Soaked 9 mm gel beads, 0.1 kg of them, lie in a hopper on top of a toy cannon and fall into its feed pipe. This is the hopper's lower half.

Datum: the feed pipe's axis and its top end; x to the rear.
- Feed pipe: 14 mm outside, 10.5 mm inside at the top. There is free room round it down to 4 mm below the datum.
- Cannon's roof: 13.5 mm above the datum, with a 31.4 mm hole round the pipe.
- Upper half: meets this one 42 mm above the datum. Its outline runs from x = -89.5 to 50.5 and is 93 mm wide at x = 4.5.
- Seven 2.2 mm tapping screws enter the upper half from below, at x = 41.5, y = ±31; x = -3.5, y = ±41; x = -50.5, y = ±38; and x = -80.5, y = 0. Round each of them a spigot of the upper half, 3.8 mm across, reaches 1.2 mm below the seam.
- Filling chute: enters the rear wall, 56.6 mm wide at the seam, with its underside 25 mm above the datum.
- Tilt: the cannon's muzzle goes 35° down and 23° up, and the hopper with it.
- No stirrer. 30,000 a year.

Beads must find one small pipe by their weight alone, so the shape is a shallow bowl with a funnel under it. I mould it in ABS with 1.8 mm walls, which stands the water and takes clean facets.

The funnel sits in the cannon's roof hole. Outside it is just under 31 mm; inside it narrows from 27.4 mm to a throat of 10.5 mm, at about 50° to the horizontal. A neck goes 4 mm down over the feed pipe with a 14.3 mm bore, so beads meet no upward edge at the joint. The throat is only 1.2 beads wide, so two or three beads can wedge above it, and without a stirrer they stay until a shot or a hand shakes them loose. That has to be tried with soaked beads before the mould is cut.

The belly's floor has to clear the cannon's roof, which leaves little height for slopes: 15° in front and 11° behind. Beads far from the funnel will wait when the cannon tilts that much, and it goes well past both, to 35° down and 23° up. Round the funnel the floor is level lengthwise for 44 mm, so a few beads can stay there even when the cannon is level.

Seven tubes carry the screws, whose heads bear 3.5 mm below the seam, so one short screw serves everywhere. A lip 0.7 mm thick and 1 mm high enters the upper half. Everything opens along one pull.

The model, in FreeCAD:

```python
"""Lower hopper. x to the rear, z up; the feed pipe's axis stands at x = -51.5, y = 0, and its top end at z = 62."""

import math
import FreeCAD as App
import Part
from FreeCAD import Vector

SIDES = (-1, 1)
DEEP_DRAFT = 0.6
LEAD_IN = 0.4
INSIDE_CORNER = 0.8
CLEAR = 2.4
HEAD_ROOM = 4.6
SCREW_TUBE = 7
NEST, NEST_HEIGHT, SCREW_SEAT = 3.8, 1.2, 3.5  # the screws' heads bear that far from the seam
LIP_THICK, LIP_HEIGHT, SEAM_PLAY = 0.7, 1, 0.1
HOPPER_SEAM, HOPPER_WALL, HOPPER_BACK = 104, 1.8, -1
HOPPER_PLAN = [(HOPPER_BACK, 30), (-6, 35), (-47, 46.5), (-115, 42), (-141, 14.5)]
HOPPER_BELLY, BELLY_ARCH = [(-143, 103), (-134, 93), (-72, 76), (-28, 76), (-5, 80.5), (1, 86.5)], 150
LOWER_FACETS = [((-6, 35, 96), (-47, 46.5, 96), (-47, 36, 81)), ((-47, 46.5, 96), (-115, 42, 96), (-47, 36, 81)),
                ((-115, 42, 94), (-141, 14.5, 101), (-116, 30, 87))]
FLANK_SCREWS, NOSE_SCREW = [(x, side * y) for x, y in ((-10, 31), (-55, 41), (-102, 38)) for side in SIDES], (-132, 0)
HOPPER_SCREWS = [*FLANK_SCREWS, NOSE_SCREW]
NECK, NECK_BOTTOM, SUMP, SUMP_CONE = 17.4, 58, 31, (63, 73)  # the sump lies inside the cannon's shells
CHUTE_ENDS = (-4.8, 77)
CHUTE_TOP = 118
CHUTE_SECTION = [(19, 87), (19.6, 91), (24, 91), (28, 96), (28.3, HOPPER_SEAM), (28, 112), (22, CHUTE_TOP)]
THROAT = 10.5
THROAT_X = -51.5
THROAT_TOP = 62
TEE = 14


def polar(radius, angle, about=(0, 0)):
    return (about[0] + radius * math.cos(math.radians(angle)), about[1] + radius * math.sin(math.radians(angle)))


def bearing(a, b):
    return math.degrees(math.atan2(b[1] - a[1], b[0] - a[0]))


def anticlockwise(points):
    area = sum(a[0] * b[1] - a[1] * b[0] for a, b in zip(points, [*points[1:], points[0]]))
    return list(points) if area > 0 else list(points[::-1])


def beside(points, distance):
    """A line of straights, moved to its left with mitred corners."""
    ways = [bearing(a, b) for a, b in zip(points, points[1:])]
    turns = [(a, (b - a + 180) % 360 - 180) for a, b in zip([ways[0], *ways], [*ways, ways[-1]])]
    return [polar(distance / math.cos(math.radians(turn / 2)), way + turn / 2 + 90, p) for p, (way, turn) in zip(points, turns)]


def inset(points, distance):
    points = anticlockwise(points)
    return beside([points[-1], *points, points[0]], distance)[1:-1]


def both_sides(half):
    return [*half, *((-a, b) for a, b in reversed(half))]


def polygon(points):
    return Part.Face(Part.makePolygon([*points, points[0]]))


def rounded_room(room, seam, least):
    """The room of a half shell, rounded in every corner where its walls turn by more than that angle."""
    corners = []
    for edge in room.Edges:
        if abs(edge.CenterOfMass.z - seam) < 0.01:
            continue
        middle = edge.valueAt(edge.getParameterByLength(edge.Length / 2))
        a, b = [face.normalAt(*face.Surface.parameter(middle)) for face in room.ancestorsOfType(edge, Part.Face)]
        if a.cross(b).Length > math.sin(math.radians(least)):
            corners.append(edge)
    return room.makeFillet(INSIDE_CORNER, corners)


def pegs(diameter, spots, start, end, draft=0):
    """Round pegs from start up to end, narrowing toward the end by the draft."""
    height = end - start
    if not draft:
        return [Part.makeCylinder(diameter / 2, height, Vector(x, y, start)) for x, y in spots]
    top = diameter / 2 - height * math.tan(math.radians(draft))
    return [Part.makeCone(diameter / 2, top, height, Vector(x, y, start)) for x, y in spots]


def spin(profile, at=(0, 0)):
    """Revolves a profile of (radius, height) about the vertical."""
    face = polygon([Vector(at[0] + r, at[1], z) for r, z in profile])
    return face.revolve(Vector(*at, 0), Vector(0, 0, 1), 360)


def beyond_facet(points, side, wall=0.0):
    """All that lies outside the plane through three points of the hopper's right side, or its mirror image."""
    a, b, c = (Vector(x, side * y, z) for x, y, z in points)
    normal = (b - a).cross(c - a)
    normal.normalize()
    if normal.y * side < 0:
        normal = normal * -1
    return Part.makeCylinder(400, 200, a - normal * wall, normal)


def hopper_seam(wall, z=HOPPER_SEAM):
    plan = [*HOPPER_PLAN, *((x, -y) for x, y in reversed(HOPPER_PLAN))]
    return [Vector(x, y, z) for x, y in inset(plan, wall)]


def hopper_body(wall):
    depth = 35
    top = hopper_seam(wall)
    foot = hopper_seam(wall + depth * math.tan(math.radians(1.5)), HOPPER_SEAM - depth)
    walls = [polygon([top[i - 1], top[i], foot[i], foot[i - 1]]) for i in range(len(top))]
    body = Part.makeSolid(Part.makeShell([polygon(top), polygon(foot), *walls]))

    axis = HOPPER_SEAM + BELLY_ARCH
    crown = beside(HOPPER_BELLY, wall)
    section = polygon([Vector(x, 0, z) for x, z in [*crown, (crown[-1][0], axis), (crown[0][0], axis)]])
    section.rotate(Vector(0, 0, axis), Vector(1, 0, 0), -30)
    body = body.common(section.revolve(Vector(0, 0, axis), Vector(1, 0, 0), 60))
    for points in LOWER_FACETS:
        for side in SIDES:
            body = body.cut(beyond_facet(points, side, wall))
    return body.Solids[0]


def hopper_openings():
    start, end = CHUTE_ENDS[0] + 1.4, HOPPER_BACK + 2
    section = polygon([Vector(start, y, z) for y, z in inset(both_sides(CHUTE_SECTION), -0.1)])
    return section.extrude(Vector(end - start, 0, 0))


def lip():
    """Carries the inside of the wall past the seam, with a gap at the chute."""
    up = Vector(0, 0, LIP_HEIGHT)
    outside = polygon(hopper_seam(HOPPER_WALL - LIP_THICK)).extrude(up)
    inside = polygon(hopper_seam(HOPPER_WALL)).extrude(up)
    width = 2 * HOPPER_PLAN[0][1]
    gap = Part.makeBox(6, width, LIP_HEIGHT, Vector(HOPPER_BACK - 3, -width / 2, HOPPER_SEAM))
    return outside.cut(inside).cut(gap)


bottom, belly, (low, high) = HOPPER_SEAM - 34, HOPPER_BELLY[2][1], SUMP_CONE
hopper = hopper_body(0).cut(rounded_room(hopper_body(HOPPER_WALL), HOPPER_SEAM, 20))

tube_room = hopper_body(HOPPER_WALL / 2)
for tube in pegs(SCREW_TUBE + 0.6, HOPPER_SCREWS, bottom, HOPPER_SEAM, DEEP_DRAFT):
    hopper = hopper.fuse(tube.common(tube_room))
hopper = hopper.removeSplitter()

sump = spin([(0, NECK_BOTTOM), (NECK / 2 - 0.1, NECK_BOTTOM), (NECK / 2, low), (SUMP / 2 - 0.1, high),
             (SUMP / 2, belly + 1.4), (0, belly + 1.4)], (THROAT_X, 0))
hopper = hopper.fuse(sump).removeSplitter()

# the root of the sump on the belly
roots = [edge for edge in hopper.Edges
         if all(belly - 0.1 < v.Z < belly + 0.8 and abs(math.hypot(v.X - THROAT_X, v.Y) - SUMP / 2) < 0.1
                for v in edge.Vertexes)]
hopper = hopper.makeFillet(INSIDE_CORNER, roots)

hopper = hopper.cut(spin([(0, NECK_BOTTOM), (TEE / 2 + 0.15 + LEAD_IN, NECK_BOTTOM), (TEE / 2 + 0.15, NECK_BOTTOM + LEAD_IN),
                          (TEE / 2 + 0.05, THROAT_TOP + 0.1), (THROAT / 2, THROAT_TOP + 0.1), (THROAT / 2 + 0.05, low + 0.5),
                          (SUMP / 2 - HOPPER_WALL, high + 1), (SUMP / 2 - HOPPER_WALL + 0.1, belly + 3), (0, belly + 3)],
                         (THROAT_X, 0)))
hopper = hopper.cut(hopper_openings())
hopper = hopper.cut(pegs(CLEAR, HOPPER_SCREWS, bottom, HOPPER_SEAM))
hopper = hopper.cut(pegs(HEAD_ROOM + 0.6, HOPPER_SCREWS, bottom, HOPPER_SEAM - SCREW_SEAT, DEEP_DRAFT))
hopper = hopper.cut(pegs(NEST + 2 * SEAM_PLAY, HOPPER_SCREWS, HOPPER_SEAM - NEST_HEIGHT - SEAM_PLAY, HOPPER_SEAM))
hopper = hopper.fuse(lip()).removeSplitter()

result = hopper
Part.show(result)
```
